- Carries the wire feeder behind a welding cart.
- Measured from the cart's centreline and the shop floor, two steel posts stand at 195 to 225 mm and 370 to 400 mm. Their rear faces are flush.
- The posts are free from 189 to 813 mm up.
- The feeder has four M6 threads, 12 mm deep, 100 mm apart across and 150 mm apart in height. Their middle is at 300 mm across and 458 mm up. It bears flat on this part.
- Load: 200 N for feeder, hoses and knocks, 85 mm behind the part.
- The screws go in from the cart's side, between the posts.
- Yearly need: 150.

A flat sheet across both posts is enough; brackets or folded flanges would add work without a need. It reaches from 195 to 400 mm, the outer faces of the posts, so each long edge has a 30 mm strip of post behind it to weld to. It runs from 250 to 710 mm up, within the free length.

The feeder's pull is small: 200 N × 85 mm = 17 N·m, and over the 150 mm between screw rows that is 113 N on the upper pair. With only 145 mm free between the posts, 2 mm DC01 carries this.

The centres of the four 6.6 mm holes lie 20 mm or more from the posts, which leaves room for screw heads and a key. Outline and holes are laser cut together. The corners have a 2 mm radius. The panel is welded on and powder coated.

The part in FreeCAD (millimetres):

```python
"""Rear panel. Flat: x across the cart, y up."""

import FreeCAD as App
import Part
from FreeCAD import Vector

CORNERS = [(-1, -1), (1, -1), (1, 1), (-1, 1)]
PANEL_X, PANEL_Z, PANEL_T = (195, 400), (250, 710), 2
FEEDER_AT = (300, 458)
FEEDER_SCREWS = (100, 150)
CLEARANCE = {2.5: 2.9, 3: 3.4, 4: 4.5, 5: 5.5, 6: 6.6, 8: 9}
FEEDER_HOLES = [(FEEDER_AT[0] + sx * FEEDER_SCREWS[0] / 2, FEEDER_AT[1] + sz * FEEDER_SCREWS[1] / 2) for sx, sz in CORNERS]

panel = Part.makeBox(PANEL_X[1] - PANEL_X[0], PANEL_Z[1] - PANEL_Z[0], PANEL_T, Vector(PANEL_X[0], PANEL_Z[0], 0))
upright = [e for e in panel.Edges if e.BoundBox.ZLength > PANEL_T / 2]
panel = panel.makeFillet(2, upright)
holes = [Part.makeCylinder(CLEARANCE[6] / 2, PANEL_T + 2, Vector(x, y, -1)) for x, y in FEEDER_HOLES]
panel = panel.cut(holes)

result = panel
Part.show(result)
```
